- Ties two upright steel hanger plates of a travelling gantry, so that they stay parallel and at the right distance under their rails.
- The plates' facing sides are 1927 mm apart. The part ends square against both and is joined to them for good.
- Four are used, in two pairs 245 mm apart; light spacers link each pair at the middle and 888 mm to each side of it.
- Worst load: 2.75 kN along its length, push or pull, when the gantry's cross drive brakes. Any one must take it alone.
- It must carry its own weight over the span without visible sag.
- Dry hall, painted with the frame.
- Eight a year.

Push over nearly 2 m is a buckling case, and a round tube is equally stiff in every direction. A 45 × 2 tube in S235 has a second moment of 62,600 mm⁴. Pinned at both ends it buckles at π² × 210,000 × 62,600 / 1927² = 35 kN, twelve times the load. The stress is 2750 / 270 mm² = 10 MPa, and it sags about 0.3 mm under its own weight.

S235 welds straight to the plates. The tube is sawn square to 1927 mm, so its length sets the plates' distance. Welding both ends would seal hot air inside and blow out the last of the seam, so one 3.5 mm vent is drilled through one wall, 150 mm from an end.

The model, in CadQuery:

```python
"""Tie tube."""

import cadquery as cq

RUNWAY_XS = (-1440, 475)
HANGER_T = 12
TONGUE_T = 12
HANGER_XS = (RUNWAY_XS[0] - (HANGER_T + TONGUE_T) / 2, RUNWAY_XS[1] + (HANGER_T + TONGUE_T) / 2)
TIE_D = 45
TIE_WALL = 2
TIE_L = HANGER_XS[1] - HANGER_XS[0] - HANGER_T


tube = (
    cq.Workplane("YZ")
    .circle(TIE_D / 2)
    .circle(TIE_D / 2 - TIE_WALL)
    .extrude(TIE_L / 2, both=True)
)

# vent for welding
vent = cq.Workplane("XY", origin=(TIE_L / 2 - 150, 0, 0)).circle(3.5 / 2).extrude(TIE_D)

result = tube.cut(vent)
```
